Between an encoder's LED and its spinning code disc sits a fixed screen that turns the disc's slits into two signals a quarter cycle apart, their inverses, and an index signal. The disc runs 0.15 above it with 600 slits, 0.09 wide, from radius 16.3 to 17.9, and one index slit, 0.16 wide, from 14.9 to 16. The light comes through a 4.8 hole, centred at radius 16.8. From that centre, x outward, the holder below offers 1.2 pins at (3.2, 3.4) and (4.4, −3.4) and has a wire channel 4.2 wide from x 3.3 outward; a 26 mm hub turns on the inner side. 50,000 a year, made without etching.

Signal quality depends on slits that match the disc's, so the mask is cut from the same 0.1 stainless foil, by the same fine laser. Slits and locating holes are cut in one set-up, which ties the pattern to the pins.

Four gratings of three 0.09 slits sit at the disc's pitch, shifted by quarter cycles. All lie on one radius, with B and its inverse between A and its inverse, so a small skew moves the pairs alike. They run from 16.5 to 17.7, 0.2 short of the track at each end, which tolerates radial error. A 0.16 window from 15.1 to 15.8 reads the index.

Holes of 1.25 on pins 6.9 apart limit skew to about 0.4°. The outline is 8.6 × 9, with two ears that pass the wire channel 0.2 clear. Its inner edge stays 0.8 from the hub.

CAD program (FreeCAD, mm):

```python
"""Mask. The origin is on the disc's axis, with the light hole's centre at x = OPTIC_R; z = 0 is the face on the holder."""

import FreeCAD as App
import Part
from FreeCAD import Vector

PULSES = 600
FOIL = 0.1
TRACK, SLIT_W = (16.3, 17.9), 0.09
INDEX, INDEX_W = (14.9, 16), 0.16
GRATINGS, GRATING_SLITS, TRACK_MARGIN = {"A": 8.5, "B": 2.75, "not B": -2.75, "not A": -9}, 3, 0.2
GRATING, WINDOW = ((inner + TRACK_MARGIN, outer - TRACK_MARGIN) for inner, outer in (TRACK, INDEX))
OPTIC_R = 16.8
CHANNEL_X, CHANNEL_W = 3.4, 4  # its wall keeps the LED's wires off the disc
PEG_HOLE = 1.25
PINS = [(3.2, 3.4), (4.4, -3.4)]
MASK_IN, MASK_OUT, MASK_W, MASK_CLEAR = 3, 5.6, 9, 0.3


def mask_outline():
    """Clockwise from the inner edge; two ears lie beside the holder's channel."""
    half = [(-MASK_IN, MASK_W / 2), (MASK_OUT, MASK_W / 2), *[(x, CHANNEL_W / 2 + MASK_CLEAR) for x in (MASK_OUT, CHANNEL_X - MASK_CLEAR)]]
    return [Vector(OPTIC_R + x, side * y, 0) for side in (1, -1) for x, y in half[::side]]


def slit_angles(middle):
    return [(middle + k - GRATING_SLITS // 2) * 360 / PULSES for k in range(GRATING_SLITS)]


def slit(span, width):
    return Part.makeBox(span[1] - span[0], width, FOIL, Vector(span[0], -width / 2, 0))


points = mask_outline()
mask = Part.Face(Part.makePolygon(points + points[:1])).extrude(Vector(0, 0, FOIL))

openings = [Part.makeCylinder(PEG_HOLE / 2, FOIL, Vector(OPTIC_R + x, y, 0)) for x, y in PINS]
for middle in GRATINGS.values():
    for a in slit_angles(middle):
        openings.append(slit(GRATING, SLIT_W).rotated(Vector(0, 0, 0), Vector(0, 0, 1), a))
openings.append(slit(WINDOW, INDEX_W))

result = mask.cut(openings)
Part.show(result)
```
